Behind a prosthetic knee, a compression spring on a telescoping strut pushes the shank forward. We need the strut's lower half: it guides the upper rod, carries the spring and rocks on a fixed shaft.

Heights are above the centre of that shaft.

- Shaft: steel, 5 mm, crosswise. The part rocks about 20° on it and must come off with a lever, without removing the shaft.
- Rod: polished steel, 6.9 mm. Its tip is at 27 mm with the strut long and at 3.9 mm with it short.
- Shoulder on the rod, 14 mm across: its underside is at 43.9 mm with the strut short.
- Spring: 20.5 mm outside, 15.5 mm inside, lower end at 4 mm; 84 to 193 N, always pressing down.
- Room between the side walls: 30 mm.
- Every step is a stroke; water and sand, no grease.
- 1,500 a year.

It slides on one steel part and rocks on another, unlubricated and wet, so the whole piece is acetal and needs no separate bushes. It is a round part, turned from bar; one milled groove finishes it.

The sleeve is 14 mm outside, which leaves 0.75 mm all round inside the spring. Its 7 mm bore runs on the 6.9 mm rod. The top is at 40 mm: with the strut long, 13 mm of rod is still guided, and with it short the rod's shoulder stays 3.9 mm clear.

A 20 mm collar carries the spring at 4 mm. Below it the hub tapers to 14 mm.

The groove is 5.1 mm wide and open below. The spring always holds it on the shaft, so no clip is needed, and it can be levered off. At least 35 mm² bears on the shaft, so 193 N gives at most 5.5 MPa.

The model, in CadQuery:

```python
"""Spring base."""

import cadquery as cq

STRUT_PIN_D = 5
COLLAR_D = 20
ROD_D = 7
GUIDE_SLEEVE_D = 14
GUIDE_SLEEVE_TOP = 40
SPRING_FOOT_Z = 4
HUB_LOW = -3

SPRING_BASE = [
    (GUIDE_SLEEVE_D / 2, HUB_LOW),
    (GUIDE_SLEEVE_D / 2, -1),
    (COLLAR_D / 2, SPRING_FOOT_Z - 2),
    (COLLAR_D / 2, SPRING_FOOT_Z),
    (GUIDE_SLEEVE_D / 2, SPRING_FOOT_Z),
    (GUIDE_SLEEVE_D / 2, GUIDE_SLEEVE_TOP - 1),
    (GUIDE_SLEEVE_D / 2 - 1, GUIDE_SLEEVE_TOP),
]

base = (
    cq.Workplane("XZ")
    .polyline([(ROD_D / 2, HUB_LOW), *SPRING_BASE, (ROD_D / 2, GUIDE_SLEEVE_TOP)])
    .close()
    .revolve(360, (0, 0), (0, 1))
)

# The groove that sits on the cross shaft
groove_r = (STRUT_PIN_D + 0.1) / 2
groove = (
    cq.Workplane("XZ")
    .moveTo(-groove_r, -10)
    .lineTo(-groove_r, 0)
    .threePointArc((0, groove_r), (groove_r, 0))
    .lineTo(groove_r, -10)
    .close()
    .extrude(15, both=True)
)

result = base.cut(groove)
```
